Three lead batteries slide side by side into the back of a rover, by hand. This part lies on the body's floor under them and keeps them in place.

Datum: x backwards from the wall that the batteries' front ends meet, y from the centre line, z up from the floor, all in mm.

- Batteries: 151 long, 65 wide, 94 high, 2.45 kg each, at y = 0 and ±68. Their undersides must be at z = 9 to meet fixed contacts.
- The wall has two side cheeks of 2 mm sheet at y = ±101 to ±103, from z = 10 up; their lower edges need backing against sideways pushes.
- The door's inner face is at x = 157. It mustn't take the batteries' weight in a bump of 3 g, 220 N in all.
- Fingers on the wall and a rib on the door reach over the batteries' ends at z = 105, 2 mm above their tops. The rib's leg runs down the door behind the batteries, and its three rivets, at z = 94, stand in to x = 153.4. The door's latch is at y = 0, z = 117.
- Chains run beyond y = ±108.
- The floor is 2 mm sheet and can be drilled.
- A battery may be tilted by hand on its way in.
- 200 a year.

The batteries must slide easily and yet not slide out. Acetal is slippery, insulates and mills cleanly, and 200 trays a year don't pay for a mould. One set-up from 15 mm plate makes the whole piece.

The floor is 9 mm thick, which sets the contact height and gives four M4 threads enough depth for screws from below. Channels 66 mm wide leave 2 mm guides between the batteries. The outer channels are widened to y = ±103.5, so that the cheeks stand in them with 0.5 mm to spare outside, and the outer guides back them.

Across the rear runs a sill, 3 mm high and 2.5 mm thick. A battery tilted by 1.3 degrees lifts its end by 151 x sin 1.3 = 3.4 mm, passes over and drops in front of it. The sill should then take the bump in place of the door, but as drawn it doesn't: its face is at x = 154, and a battery that slides back meets the rib's rivets 0.6 mm sooner. The rib's leg must turn upwards instead, with a gap round the latch, so that leg and rivets sit above the batteries' tops. A push of 3 g acts 47 mm up and would tip a battery over so low a sill, but the wall's fingers hold its front end down. With their 2 mm of play its top leans back to x = 154 + 94 x 2 / 151 = 155.2, which clears the door's face but wouldn't clear the leg where it is now, at 155. The door's rib lets its rear end rise by 2 mm at most, which leaves 1 mm of the sill to hold it. The guides end 18 mm short of the sill. Three windows of 106 x 40 mm save weight.

CAD program (FreeCAD, mm):

```python
"""Battery tray.

Origin: the middle of the underside, x forwards, z up. The brief's x, backwards from the wall, is 79.5 minus x here.
TRAY_X and the screws' -165 and -35 are in the rover's own x, also forwards, in which the wall is at -23.
"""

import FreeCAD as App
import Part
from FreeCAD import Vector

SHEET = 2
BATTERY_PITCH = 68
TRAY, TRAY_FLOOR, CHANNEL_W, TRAY_WINDOW, TRAY_X = (154, 212, 15), 9, 66, (106, 40, 10), -102.5
SILL_T = 2.5
SILL_H = 3
SILL_RELIEF = 18
TRAY_SCREWS = [(x - TRAY_X, y) for x in (-165, -35) for y in (-BATTERY_PITCH, BATTERY_PITCH)]
BAYS = (-BATTERY_PITCH, 0, BATTERY_PITCH)
CHEEK_OUT = 103
CHEEK_PLAY = 0.5


def both(x, y):
    return [(x, -y), (x, y)]


def box_on(length, width, height, x, y, z):
    """A box centred on x and y, standing on z."""
    return Part.makeBox(length, width, height, Vector(x - length / 2, y - width / 2, z))


def window(y):
    length, width, radius = TRAY_WINDOW
    box = box_on(length, width, TRAY_FLOOR, 0, y, 0)
    corners = [e for e in box.Edges if e.BoundBox.ZLength > TRAY_FLOOR / 2]
    return box.makeFillet(radius, corners)


tray = box_on(*TRAY, 0, 0, 0)
cuts = [box_on(TRAY[0], CHANNEL_W, TRAY[2], 0, y, TRAY_FLOOR) for y in BAYS]
cuts += [  # room for the cheeks
    box_on(TRAY[0], SHEET + 2 * CHEEK_PLAY, TRAY[2], x, y, TRAY_FLOOR)
    for x, y in both(0, CHEEK_OUT - SHEET / 2)
]
# the guides end short of the sill
sill_corner = Vector(-TRAY[0] / 2, -TRAY[1] / 2, TRAY_FLOOR)
cuts.append(Part.makeBox(SILL_T + SILL_RELIEF, TRAY[1], TRAY[2], sill_corner))
for c in cuts:
    tray = tray.cut(c)
tray = tray.fuse(Part.makeBox(SILL_T, TRAY[1], SILL_H, sill_corner)).removeSplitter()

for y in BAYS:
    tray = tray.cut(window(y))
for x, y in TRAY_SCREWS:
    tray = tray.cut(Part.makeCylinder(2, TRAY_FLOOR, Vector(x, y, 0)))

result = tray.removeSplitter()
Part.show(result)
```
